- Two go on each small fan, one in front and one behind: 60,000 a year.
- In front it sits on the rotor's hub, a flat 26.6 mm in diameter that turns at 5,000 rpm. It hides a moulding scar at the centre.
- Behind, it sits on the fixed motor seat, 31 mm in diameter. It closes a 10.1 mm bearing opening against dust and hides a scar that reaches 12.7 mm from the axis.
- Fins stand 2 mm behind that rear face.
- Air around it is at 35 °C or more.
- Both places should take the same piece.

One disc can serve both places if its radius lies between 12.7 mm, to cover the rear scar, and 13.3 mm, to stay on the hub's flat. I take 26 mm in diameter, which leaves about 0.3 mm either way for placing it by hand.

A plain circle has no heavy side, so on the rotor it adds no imbalance when centred, and it needs no turning to fit.

The material is black self-adhesive PET film, 0.15 mm thick. It spans the bearing opening without support, and takes little of the 2 mm in front of the fins. A steel-rule die cuts it from the roll, the cheapest tool for a flat outline in film.

The part in CadQuery (millimetres):

```python
"""Label."""

import cadquery as cq

LABEL_D = 26
LABEL_T = 0.15

result = cq.Workplane("XY").circle(LABEL_D / 2).extrude(LABEL_T)
```
